On a robot's ball intake, a 260 mm long row of wheels sits in the middle of a 12.7 mm hexagon shaft, and the shaft's bearings are much further apart. Something must keep the wheels centred from each side. With the end of the row as zero, the bearing's inner ring, 19.4 mm across, begins at 135.63 mm; its outer ring stands still and mustn't be touched. The wheels offer a flat face 44 mm across. Everything turns together at 1,200 rpm, the wheels can push sideways with up to 80 N, and the row needs about 0.25 mm of play at each end. Two are required a year.

A hexagon of 12.7 mm across its flats measures 14.66 mm over its corners, and the bearing's inner ring ends at 19.4 mm. A tube of 19 x 15 mm fits between those two limits: it slides over the corners and stays off the outer ring.

That is a size of drawn aluminium tube, so each piece is cut from stock and faced to 135.38 mm. Boring a hole that deep in solid bar would take far longer for the same result. The length leaves the 0.25 mm of play asked for.

Nothing has to drive the tube. It only passes on the end push, and 80 N over 107 mm² of wall is under 1 MPa. The ends are faced square, so that they bear evenly on the ring and on the wheel.

The model, in FreeCAD:

```python
"""Intake spacer."""

import FreeCAD as App
import Part
from FreeCAD import Vector

PLATE = 6
FR8 = (28.575, 7.94, 31.12, 1.57, 19.4)
FLANGE = FR8[3]
SUNK = FR8[1] - FLANGE  # how deep an FR8 sits in its seat
REAR_BAR_X = 266
SEGMENT_L = 52
SEGMENTS = 5
ROLLER_L = SEGMENTS * SEGMENT_L
END_FLOAT = 0.5  # of a roller on its shaft, and of the shaft in its bearings
INTAKE_SPACER_L = REAR_BAR_X + PLATE - SUNK - (ROLLER_L + END_FLOAT) / 2

HEX_SPACER = (19, 15)


def tube(d, bore, length):
    return Part.makeCylinder(d / 2, length).cut(Part.makeCylinder(bore / 2, length))


result = tube(*HEX_SPACER, INTAKE_SPACER_L)
Part.show(result)
```
